- Backs a rubber sealing band at the wrist end of a robot's forearm.
- Datum: the end face of the forearm tube, z along the tube away from the wrist.
- The tube is aluminium, 67 mm across, with a 2.5 mm wall at this end. It may not be weakened.
- Eight countersunk M3 screws sit round the tube at z = 9. Their countersinks begin at z = 5.5 and must stay free.
- The band lies round the tube from z = 0 to 3.3 and is 70 mm across. The wrist's neck squeezes it from the other side.
- The squeezed rubber pushes along z with about 130 N, taking its modulus as 3 MPa.
- Nothing may catch a sleeve or a bag: no more than 72 mm across.
- Splashes and dust; the piece stays in view.
- 1,000 a year.

A shoulder turned on the tube itself would need a thicker tube and a long cut to remove the rest. A separate ring avoids that. It is turned from 6061 tube, parted off, tumbled and anodised with the bore masked, so that adhesive grips bare metal.

The bore is turned to suit the tube. Extruded tube can be some tenths of a millimetre over 67 mm, and a ring with a fixed bore of 67.06 mm wouldn't go on. So each delivery of tube is measured before its rings are made, several ways across because a tube can be oval, and the largest diameter found is entered in the program as TUBE_MAX_D. The bore comes out 0.06 mm over it, which leaves 0.03 mm all round for the bond; at the nominal 67 mm, which the program starts from, it is 67.06 mm. The adhesive is a gap-filling epoxy, so that it also holds on the smaller tubes of a delivery, where the gap is wider. A width of 2 mm gives π × 67 × 2 = 421 mm² of glue; at 130 N that is 0.3 MPa, so no screw or groove has to cut into the tube. The ring ends at z = 5.3, 0.2 mm short of the countersinks. The outside is 70 mm, flush with the band. The face toward the rubber stays square to support it to its edge, and the far outer edge has a 0.3 mm chamfer.

CAD program (build123d, mm):

```python
"""Forearm collar. The bright bead at the forearm's wrist end; it is bonded on, so that the tube needn't be turned down from a thicker one.
Origin on the face toward the rubber band, 3.3 mm from the tube's end; z points away from the wrist."""

import math
from types import SimpleNamespace as Sizes
from build123d import *

BOND_GAP = 0.06
FORE = Sizes(d=67, wall=2.5, neck_d=69, port_x=48, spigot=18, m=3, screws=8)
FORE_RING_D = 70
FORE_COLLAR_W = 2
TUBE_MAX_D = FORE.d  # nominal; enter the largest diameter measured in the delivery of tube before its rings are turned


def chamfered(corners):
    """The corners of an outline; a third number breaks that corner by so much."""
    points = []
    for k, (u, v, *size) in enumerate(corners):
        if not size:
            points.append((u, v))
            continue
        for other in (corners[k - 1], corners[(k + 1) % len(corners)]):
            share = size[0] / math.dist((u, v), other[:2])
            points.append((u + (other[0] - u) * share, v + (other[1] - v) * share))
    return points


def half_section(corners):
    """The sketch of a turned shape, from (radius, height) corners."""
    with BuildSketch(Plane.XZ) as half:
        Polygon(*chamfered(corners), align=None)
    return half.sketch


def fore_collar_section():
    bore = (TUBE_MAX_D + BOND_GAP) / 2
    return [(bore, 0), (FORE_RING_D / 2, 0), (FORE_RING_D / 2, FORE_COLLAR_W, 0.3), (bore, FORE_COLLAR_W)]


corners = fore_collar_section()

with BuildPart() as piece:
    revolve(half_section(corners), Axis.Z)

result = piece.part
```
